- The floor of a lift carriage. It joins the upright plate that holds a robot arm to the mast that lifts it.
- Datum: the arm plate's front face and the centre plane.
- Arm plate: 8 thick, 415 wide, standing on the floor. Its front is later milled 1 deep for the arm.
- Mast cap below: 60 long, 160 wide, centred 135 behind the datum, with M8 threads at 120 and 150, each at ±68.
- A sheet hood goes over all this: 416 wide inside, rear wall 246 behind the datum, with 4.5 holes at ±150, 4 above the floor's underside.
- A 42 conduit passes, in a 43 bore, 164 behind the datum and 157 to the right seen from the front. Its collar, below, takes four M4 screws on an 88 square.
- Load: 190 N m tipping forward over the mast.
- 50 a year, indoors.

The tipping moment decides the thickness. At the front edge of the mast cap I count only the cap's own width of an 8 mm plate: 160 × 8² / 6 ≈ 1,710 mm³. The stress is 190,000 / 1,710 ≈ 111 MPa, under half the yield of 235, even with no help from the bracing above. Eight millimetres also leaves room to tap M4 into the rear edge for the hood.

Mild steel S235 suits the weld to the arm plate. The laser cuts outline, conduit bore and screw holes in one go; only the edge threads need a drill jig.

The front edge stands 1.5 behind the arm plate's face. Once that face has been milled 1 deep, the floor is still 0.5 clear of the arm's seat. The sides stop 0.5 short of the hood.

Four 9 mm holes take the M8 screws down into the mast cap. The floor is powder coated after welding.

The model, in build123d:

```python
"""Carriage floor. Its front edge stands back behind the arm's seat.

The arm plate's front face, the datum, is at x = -378, and x runs to the rear; y = 0 is the centre plane, with -y to the right seen from the front; z = 0 is the floor's underside.
"""

from collections import namedtuple
from build123d import *

T = 2
COLLAR_PITCH = 88
BOX_COLLAR = (-214, -157)
LOOP_BORES = [(0, 0, 43)]
SCREW_X = -243
MAST_HOLES = [(SCREW_X + x, y) for x in (-15, 15) for y in (68, -68)]
BOX_X = (-378, -130)
BOX_HALF = 210
BOX_FLOOR_T = 8
ARM_SEAT = (200, 1)  # the arm stands on this band of its plate: wide, and milled so deep
PITCH = {2.5: 0.45, 3: 0.5, 4: 0.7, 5: 0.8, 6: 1, 8: 1.25, 12: 1.5}
CORE = {2.5: 2.05, 3: 2.5, 4: 3.3, 5: 4.2, 6: 5, 8: 6.8, 12: 10.5}
CLEAR = {2.5: 2.9, 3: 3.4, 4: 4.5, 5: 5.5, 6: 6.6, 8: 9}
CLINCH = {3: (4.2, 6.3, 1.5), 4: (5.4, 7.9, 2), 6: (8.7, 11, 4)}  # self-clinching nuts: hole, body, height
Hole = namedtuple("Hole", "kind at along d depth")  # kind: drill, ream, flat (a counterbore), clinch (for a nut of d), tap (blind), thread (tapped through)
LOW = (Align.CENTER, Align.CENTER, Align.MIN)
ADD, CUT = Mode.ADD, Mode.SUBTRACT


def corners_of(a, b, at=(0, 0)):
    return [(at[0] + s * a / 2, at[1] + t * b / 2) for s, t in ((1, 1), (-1, 1), (-1, -1), (1, -1))]


def bore_of(h):
    return CLINCH[h.d][0] if h.kind == "clinch" else h.d


def cut_holes(listed):
    """Threads are plain at their major diameter; a blind one has four pitches of core hole below it."""
    tools = []
    for h in listed:
        axis = Plane(Vector(h.at) - Vector(h.along) * 0.01, z_dir=h.along)
        tools.append(Solid.make_cylinder(bore_of(h) / 2, h.depth + 0.01, axis))
        if h.kind == "tap":
            tools.append(Solid.make_cylinder(CORE[h.d] / 2, h.depth + 4 * PITCH[h.d], axis))
    add(tools, mode=CUT)


def block(x0, x1, y0, y1, z0, z1, mode=ADD):
    with Locations(((x0 + x1) / 2, (y0 + y1) / 2, (z0 + z1) / 2)):
        Box(abs(x1 - x0), abs(y1 - y0), abs(z1 - z0), mode=mode)


def rounds(d, z0, z1, at=((0, 0),), mode=ADD):
    with Locations(*[(x, y, min(z0, z1)) for x, y in at]):
        Cylinder(d / 2, abs(z1 - z0), align=LOW, mode=mode)


def collar_ways(at, bores, z0, z1):
    for x, y, d in bores:
        rounds(d, z0, z1, [(at[0] + x, at[1] + y)], CUT)
    rounds(CLEAR[4], z0, z1, corners_of(COLLAR_PITCH, COLLAR_PITCH, at), CUT)


BOX_INNER = BOX_HALF - T - 0.5
BOX_FLOOR_HOLES = [Hole("tap", (BOX_X[1] - T, y, BOX_FLOOR_T / 2), (-1, 0, 0), 4, 8) for y in (-150, 150)]

with BuildPart() as part:
    block(BOX_X[0] + ARM_SEAT[1] + 0.5, BOX_X[1] - T, -BOX_INNER, BOX_INNER, 0, BOX_FLOOR_T)
    collar_ways(BOX_COLLAR, LOOP_BORES, 0, BOX_FLOOR_T)
    rounds(CLEAR[8], 0, BOX_FLOOR_T, MAST_HOLES, CUT)
    cut_holes(BOX_FLOOR_HOLES)

result = part.part
```
